For cleaning, our plasma chamber tilts 72° to the side on a hinge. You have the moving leaf, which must also stop the chamber at 72°.

Datum is the hinge axis: a fixed 8 mm steel pin, 8 mm above the base plate. The plate ends 18 mm outside the pin. Two blocks hold the pin and stand 60.4 mm apart. The chamber's wall is upright when shut, 27 mm inside the pin. It has two M6 threads 34 mm above the axis and 18 mm to each side of the middle. A groove in that wall must stay free up to 8 mm above the axis.

At 72° the chamber has passed its balance point and rests on the stop. Its weight, a gas strut and a person leaning on it with 100 N, 0.36 m out, together give about 50 N m. We make 20 machines a year, with one leaf each.

Hinge and stop are one piece here, because the base plate lies just 8 mm under the pin. A horn on the leaf swings round with the chamber and lands flat on the plate at 72°. Its foot is 7 × 60 mm and reaches 17 mm past the pin, 1 mm short of the plate's edge. At 50 N m it carries 50/0.0135 = 3.7 kN, or 9 MPa.

The leaf is 60 mm wide, which leaves 0.2 mm at each block. Its 8 mm flange lies on the wall from 12 to 42 mm above the axis, clear of the groove. The highest stress is at the screw holes: 50 N m on 46.8 × 8²/6 mm³ gives 100 MPa, well below the 276 MPa yield of 6061-T6.

The outline is milled half from each end. Inner corners of R4.5 allow a cutter stout enough to reach 30 mm deep. The 8.1 mm bore is reamed right through, and hard anodising protects it where it turns on the steel pin.

CAD program (build123d, mm):

```python
"""Tilt leaf. It turns about its z; the horn comes down on the base plate when the chamber is past centre."""

import math
from build123d import *

RIGHT, LEFT, BACK, FRONT, UP, DOWN = (1, 0, 0), (-1, 0, 0), (0, 1, 0), (0, -1, 0), (0, 0, 1), (0, 0, -1)
ADD, CUT = Mode.ADD, Mode.SUBTRACT
CLEAR = {3: 3.4, 4: 4.5, 5: 5.5, 6: 6.6}


def spot(x, y, z, way=UP, turn=0):
    tilt = {UP: (0, 0, 0), DOWN: (180, 0, 0), RIGHT: (0, 90, 0), LEFT: (0, -90, 0), FRONT: (90, 0, 0), BACK: (-90, 0, 0)}
    return Location((x, y, z), tilt[way]) * Rot(0, 0, turn)


def pair(half, middle=0):
    return (middle - half, middle + half)


def grid(xs, ys, zs, way=UP, turn=0):
    xs, ys, zs = (v if isinstance(v, (tuple, list)) else [v] for v in (xs, ys, zs))
    return [spot(x, y, z, way, turn) for x in xs for y in ys for z in zs]


def swung(x, y, degrees):
    return polar(math.hypot(x, y), math.degrees(math.atan2(y, x)) + degrees)


def within(frames, places):
    return [frame * place for frame in (frames if isinstance(frames, list) else [frames]) for place in places]


ORIGIN = Location()
BODY = 250
TILT_X = -152
TILT_Z = 8
TILT = 72
TILT_LEAF_W = 60
TILT_AT = spot(TILT_X, 0, TILT_Z, FRONT)
TILT_LEAF_SCREWS = grid(-BODY / 2 - 8, pair(18), 42, LEFT)
STANDING, HANGING = (Align.CENTER, Align.CENTER, Align.MIN), (Align.CENTER, Align.CENTER, Align.MAX)


def disc(across, z0, z1, at=(0, 0), mode=ADD):
    with Locations((*at, min(z0, z1))):
        Cylinder(across / 2, abs(z1 - z0), align=STANDING, mode=mode)


def drill(places, across, depth):
    with Locations(*places):
        Cylinder(across / 2, depth, align=HANGING, mode=CUT)


def raised(sketch, place, z0, z1, mode=ADD):
    plane = Plane(place).offset(min(z0, z1))
    extrude(plane * sketch, abs(z1 - z0), dir=plane.z_dir, mode=mode)


def prism(corners, z0, z1, radius=0, place=ORIGIN, mode=ADD):
    with BuildSketch() as outline:
        Polygon(*corners, align=None)
        if radius:
            fillet(outline.vertices(), radius)
    raised(outline.sketch, place, z0, z1, mode)


wall = -BODY / 2 - TILT_X
horn = [swung(x, y, -TILT) for x, y in ((-17, 2), (-17, -TILT_Z), (-10, -TILT_Z), (0, -6))]
with BuildPart() as leaf:
    prism([(3, -5), (wall, 12), (wall, 42), (wall - 8, 42), (wall - 8, 24), *horn], *pair(TILT_LEAF_W / 2))
    disc(14.5, *pair(TILT_LEAF_W / 2))
    fillet([edge for edge in leaf.edges().filter_by(Axis.Z) if edge.is_interior], 4.5)
    disc(8.1, *pair(TILT_LEAF_W / 2), mode=CUT)
    drill(within(TILT_AT.inverse(), TILT_LEAF_SCREWS), CLEAR[6], 8)

result = leaf.part
```
